The frame of a fibre placement head has two upright side plates, 10 mm thick, with 150 mm between them. A cross piece is needed along their sloping rear edge, to keep them square and to carry an air regulator.

Distances run down the slope from its upper corner.

1. The edge is 177.7 mm long. Other cross pieces meet it at both corners.
2. Each side plate has two holes for M5 screws, at 31.9 and 141.9 mm, 5 mm in from the edge.
3. The regulator, 350 g and 76 × 70 mm, sits outside, centred at 86.9 mm and midway between the plates. It has two M5 threads, 28 mm up and down the slope from its centre, and is screwed on from inside.
4. The part sits in a clean shop, where nothing may flake off near the tows.
5. Build rate: 12 a year.

This is a flat job: 10 mm aluminium 6061-T6 plate, laser-cut to 167.7 × 152 mm, milled on its two long edges to 150 mm wide, then drilled, tapped, deburred and anodised. The width equals the gap between the side plates, so tightening the screws squares the frame. For that the long edges must be parallel, and square to the faces, within 0.05 mm; a laser's cut through 10 mm aluminium is too rough and tapered. The length leaves 3 mm at the upper corner and 7 mm at the lower one for the neighbouring pieces.

Ten millimetres is enough to tap M5 into the edges, with 2.5 mm of metal on each side of the thread. That does away with corner brackets. The threads are 12 mm deep, and an M5 × 20 screw uses 10 mm of them.

Two 5.5 mm holes take the regulator's screws. There are also four 3.4 mm holes near the sides.

The part in CadQuery (millimetres):

```python
"""Slope plate. The origin is the plate's middle, 86.9 mm down the slope from the upper corner; x points down the slope, z into the frame."""

import math
import cadquery as cq


class Bolts:
    """A pattern of screws of one thread."""

    def __init__(self, d, spots):
        self.d = d
        self.spots = spots


def grid(d, xs, ys):
    return Bolts(d, tuple((x, y) for x in xs for y in ys))


PITCH = {3: 0.5, 4: 0.7, 5: 0.8, 6: 1, 8: 1.25, 10: 1.5, 12: 1.75, 14: 2, 16: 2, 20: 2.5, 24: 3}
CLEARANCE = {3: 3.4, 4: 4.5, 5: 5.5, 6: 6.6, 8: 9, 10: 11, 12: 13.5, 14: 15.5, 16: 17.5, 20: 22, 24: 25}
INNER_HALF = 75
SIDE_T = 10
REAR_CORNER = (-127, -125)
REAR_FOOT = (-40, -280)
SLOPE_L = math.dist(REAR_CORNER, REAR_FOOT) - 10
SLOPE_BOLTS = grid(5, (-55, 55), (0,))
REGULATOR_BOLTS = grid(5, (-28, 28), (0,))
SLOPE_HOLES = grid(3, (22, 76), (-65, 65))


def cleared(plate, bolts):
    top = plate.faces(">Z").workplane(origin=(0, 0, 0))
    return top.pushPoints(bolts.spots).hole(CLEARANCE[bolts.d])


def tapped(plate, bolts, depth, side):
    pitch = PITCH[bolts.d]
    face = plate.faces(side).workplane(origin=(0, 0, 0))
    return face.pushPoints(bolts.spots).cboreHole(bolts.d - pitch, bolts.d, depth, depth + 2 * pitch)


plate = cq.Workplane("XY").box(SLOPE_L, 2 * INNER_HALF, SIDE_T)
for side in (">Y", "<Y"):
    plate = tapped(plate, SLOPE_BOLTS, 12, side)
plate = cleared(plate, SLOPE_HOLES)
plate = cleared(plate, REGULATOR_BOLTS)

result = plate
```
